Where a 50 mm rubber cable conduit crosses a robot's forearm, it has to be held so that it neither slides nor chafes as the arm moves. Two equal halves do this, one below the conduit and one above; design the half.

Measure from the seat on the forearm: a flat pad, 56 mm wide along the conduit, with two M8 threads 72 mm apart across it. The conduit's axis runs 50 mm above the pad, midway between the threads. Steel sleeves, 14 mm across and 24 mm long, stand round the screws between the halves and fix their distance. Screws are M8 x 120 with 20 mm in the forearm.

Expect tugs of a few hundred newtons, indoors. Ten halves a year.

The sleeves set the squeeze, so it must come from the groove and not from the torque on the screws. I make the bore 49.5 mm for the 50 mm conduit: it is squeezed by 0.5 mm and can't be crushed.

That squeeze alone doesn't hold the tugs. It is 1% of the conduit; even solid rubber of 5 MPa would press on each groove, 42 x 46 mm seen from above between its rounds, with only 97 N, and at a friction of 0.5 the two halves together hold about 97 N, not a few hundred. So I ask the conduit's designer for a rubber collar, 66 mm across and 20 mm long, bonded round it against each end of the halves before use. Its bond of 3,100 mm² carries 500 N at 0.16 MPa, and it bears on the halves' flat ends, outside the rounds of the mouths.

The screw length gives the height. 120 less 20 of thread and 24 of sleeve leaves 76 mm for two halves, so each is 38 mm high, and the groove's axis lies 12 mm above the half's face. That leaves 25 mm of metal under the conduit. The block is 50 mm long, inside the 56 mm pad, and 96 mm wide, so each sleeve lands wholly on flat metal.

It is milled from 6061 block. At ten a year a casting or an extrusion would not repay its tool. Two 9 mm holes take the screws, and each end has a 6 mm dimple, 4 deep.

On sharp edges the conduit would chafe as the arm moves. So the groove has a 2 mm round at both mouths, and one of 3 mm along the face, which lets the mouths' round run on over it to the sides of the block.

The part in CadQuery (millimetres):

```python
"""Conduit clamp."""

import cadquery as cq

CLEAR = {2.5: 2.9, 3: 3.4, 4: 4.5, 5: 5.5, 6: 6.6, 8: 9, 10: 11, 12: 13.5, 16: 17.5, 20: 22, 24: 26}

CLAMP_SCREWS = [(0, s * 36) for s in (-1, 1)]
CLAMP_SIZE, CLAMP_GAP, CONDUIT_D = (50, 96, 38), 24, 49.5
CLAMP_ROUNDS = (3, 2)  # of the groove's edges: along the face, and at the mouths
CLAMP_DIMPLE = (6, 4)

long, wide, high = CLAMP_SIZE
conduit = (
    cq.Workplane("YZ", origin=(0, 0, high + CLAMP_GAP / 2))
    .circle(CONDUIT_D / 2)
    .extrude(long / 2, both=True)
)
clamp = cq.Workplane("XY").box(long, wide, high, centered=(True, True, False)).cut(conduit)

# the conduit must not chafe; the mouths are the only round edges until the holes are drilled
clamp = clamp.edges("|X").filter(lambda e: abs(e.Center().y) < CONDUIT_D / 2).fillet(CLAMP_ROUNDS[0])
clamp = clamp.edges("%CIRCLE").fillet(CLAMP_ROUNDS[1])

clamp = (
    clamp.copyWorkplane(cq.Workplane("XY", origin=(0, 0, high)))
    .pushPoints(CLAMP_SCREWS)
    .hole(CLEAR[8], high)
    .copyWorkplane(cq.Workplane("XZ", origin=(0, -wide / 2, high / 2)))
    .pushPoints([(0, 0)])
    .hole(*CLAMP_DIMPLE)
    .copyWorkplane(cq.Workplane("ZX", origin=(0, wide / 2, high / 2)))
    .pushPoints([(0, 0)])
    .hole(*CLAMP_DIMPLE)
)

result = clamp
```
